- Carries one end of a cart's bumper strap and passes its movement on to a limit switch.
- Datum: an upright pivot pin at mid height of the strap; distances run fore and aft.
- A barrel 22 mm across turns on the pin. The lever lies against its outer side and is joined to it.
- The strap is spring steel, 70 mm high and 0.9 mm thick. Four M5 screws hold it 9 mm ahead of the pin, at 6 and 18 mm above and below the middle. Rubber strips on it end 20 mm ahead of the pin.
- The switch's 6 mm plunger meets the lever's inner face 55 mm behind the pin.
- An M6 screw 90 mm behind the pin centres a spring and sets the rest position.
- The housing ends 108 mm behind the pin.
- Worst push along the strap: 225 N, 17.8 mm outside the pin.
- The same piece should serve left and right. 120 a year.

A flat plate does all of this, and if it is symmetrical about its middle it can be turned over for the other side. I cut it from 6.35 mm S235.

The thickness comes from the threads. It gives M5 nearly eight turns and M6 more than six, so the strap's screws and the rest screw need no nuts inside the housing. Strength is ample: 225 N at 17.8 mm is 4 N m, which makes at most 20 MPa in the narrowest part.

At the strap the plate is 70 mm high, so it backs the strap's full height. From 15 mm behind the pin it tapers, and from 45 mm back it is 30 mm high, still wide enough for the plunger and the spring. It starts 19 mm ahead of the pin, just short of the rubber, and ends 100 mm behind it, 8 mm inside the housing.

CAD program (FreeCAD, mm):

```python
"""Bumper lever, as it stands on the right side; turned over, it serves the left.

x runs rearward, with the pivot pin at x = -645; y runs to the right from the lever's inner face, and z up from the strap's middle.
"""

import FreeCAD as App
import Part
from FreeCAD import Vector

Y = Vector(0, 1, 0)
T_BRACKET = 6.35
BUMPER_Z = (95, 165)
SHOE_SCREW_X = -654
SHOE_SCREW_Z = (-18, -6, 6, 18)
TRIP_X = (-664, -630, -600, -545)
TRIP_W = 30
PEG_X = -555


def holes(part, d, way, depth, *mouths):
    return part.cut([Part.makeCylinder(d / 2, depth, Vector(*p), way) for p in mouths])


def make_plate(points, t, radius):
    """A plain upright plate, from y = 0 to t."""
    corners = [Vector(x, 0, z) for x, z in points]
    plate = Part.Face(Part.makePolygon(corners + corners[:1])).extrude(Y * t)
    return plate.makeFillet(radius, [e for e in plate.Edges if e.BoundBox.YLength > t / 2])


edge = list(zip(TRIP_X, 2 * [(BUMPER_Z[1] - BUMPER_Z[0]) / 2] + 2 * [TRIP_W / 2]))
lever = make_plate([(x, -z) for x, z in edge] + edge[::-1], T_BRACKET, 2)
lever = holes(lever, 5, Y, T_BRACKET, *[(SHOE_SCREW_X, 0, z) for z in SHOE_SCREW_Z])
lever = holes(lever, 6, Y, T_BRACKET, (PEG_X, 0, 0))

result = lever
Part.show(result)
```
